Two handle hubs, with axes at right angles, must turn together through 120 degrees. One tie rod comes from each, and this crank links the rods at the corner of the switch box. We make 2,000 boxes a year.

- Pivot: an 8 mm pin between two fixed ears, 61 mm apart inside. The datum is the pin's axis, midway between the ears.
- The rods' ball joints turn on 40 mm radii, 90 degrees apart.
- One ball's centre is 16.5 mm from the datum toward the cover, the other 39.5 mm toward the busway.
- Each ball is held by an M6 thread, with its centre 9.5 mm off the face it is fixed to. Both are fixed on faces that look toward the busway.
- Pull on each rod, either way: 17 N m / 40 mm = 425 N at mid-throw, where the arms stand square to the rods. At the ends of the throw they have turned 60 degrees from there, and the same 17 N m make about 17 N m / 20 mm = 850 N.
- The box's end plate and upper side are 51 mm from the pin.
- Greased, indoors.

The two rods run 56 mm apart along the pin. A flat crank with long studs would tip under their pull, so this one is a U with a cheek near each rod, its middle 11.5 mm from the rod's line. That offset bends an arm with at most 850 N x 11.5 mm = 9.8 N m. Over the arm's 20 mm width, 6 x 9.8 N m / (20 x 4 x 4 mm3) is about 184 MPa, which 4 mm S355 bears. The cheeks are 60 mm over their outer faces, which leaves 1 mm of play between the ears, and each has an 8.3 mm hole on the pin.

Each cheek carries one 40 mm arm, and the arms stand 90 degrees apart. Their rounded ends reach 48 mm from the pin and pass the box with 3 mm to spare.

The web between the cheeks has to carry the 17 N m across. Even if it did so in twist alone, 3 x 17 N m / (36 x 4 x 4 mm3) is about 89 MPa, which 4 mm S355 bears.

One arm has a 6 mm hole for a clinched stud, the other a 6.2 mm hole for a bolt. The crank is laser cut, bent twice, tumbled and zinc plated.

CAD program (OpenSCAD, mm):

```openscad
// Bell crank. Takes the tie rods round the corner of the box, so that the two hubs turn alike and either works the switch.
// The origin is on the web's outer face, midway between the cheeks; the pin's axis, the datum, is at z = 24. x runs along the pin toward the busway.

$fn = 96;

CLINCH6 = 6;
PIN_HOLE = 8.3;
SIDES = [1, -1];

CRANK_R = 40;
BELL_X = 28;
BELL_T = 4;
BELL_BACK = 24;
BELL_ARM = 135;
BELL_HALF = BELL_X + BELL_T / 2;

function polar(r, angle, about = [0, 0]) = about + r * [cos(angle), sin(angle)];

function turned(points, angle) =
    [for (p = points) polar(norm(p), atan2(p.y, p.x) + angle)];

function unit(v) = v / norm(v);

// The arc of radius r that rounds corner p between its neighbours a and b.
function corner(a, p, b, r) =
    let (u = unit(a - p), v = unit(b - p),
         half = acos(u * v) / 2,
         centre = p + unit(u + v) * r / sin(half),
         start = p + u * r / tan(half) - centre,
         sweep = sign(cross(-u, v)) * (180 - 2 * half),
         n = ceil($fn * abs(sweep) / 360))
    [for (i = [0 : n]) polar(r, atan2(start.y, start.x) + sweep * i / n, centre)];

function rounded(outline) =
    let (n = len(outline), xy = [for (p = outline) [p.x, p.y]])
    [for (i = [0 : n - 1])
        each outline[i][2] > 0
            ? corner(xy[(i + n - 1) % n], xy[i], xy[(i + 1) % n], outline[i][2])
            : [xy[i]]];

// Extrudes an outline of [x, y, corner radius], with holes [x, y, d].
module pad(amount, outline, holes = []) {
    linear_extrude(amount)
        difference() {
            polygon(rounded(outline));
            for (h = holes)
                translate([h.x, h.y]) circle(d = h[2]);
        }
}

// Bends a flange up off the edge y = at of the turned sheet, along the outline's first side.
module flange(turn, at, t, outline, holes = []) {
    centre = 2 * t;
    rotate(turn) translate([0, at, centre]) {
        rotate([0, 90, 0])
            rotate_extrude(angle = 90)
                translate([centre - t, outline[0].x])
                    square([t, outline[1].x - outline[0].x]);
        rotate([90, 0, 0])
            translate([0, 0, -centre])
                pad(t, outline, holes);
    }
}

w = BELL_HALF - 2 * BELL_T;
pivot = BELL_BACK - 2 * BELL_T;
arm = turned([[0, -15], [CRANK_R + 8, -10], [CRANK_R + 8, 10]], BELL_ARM);
rod = polar(CRANK_R, BELL_ARM, [0, pivot]);

union() {
    pad(BELL_T, [[-w, -14, 0], [w, -22, 0], [w, 14, 0], [-w, 22, 0]]);
    for (s = SIDES)
        flange(90 * s, w, BELL_T,
               [[-14, 0, 0], [22, 0, 0], [22, pivot - 2, 8],
                each [for (q = arm) [q.x, q.y + pivot, 8]],
                [-14, 6, 5]],
               [[0, pivot, PIN_HOLE], [rod.x, rod.y, s > 0 ? CLINCH6 : 6.2]]);
}
```
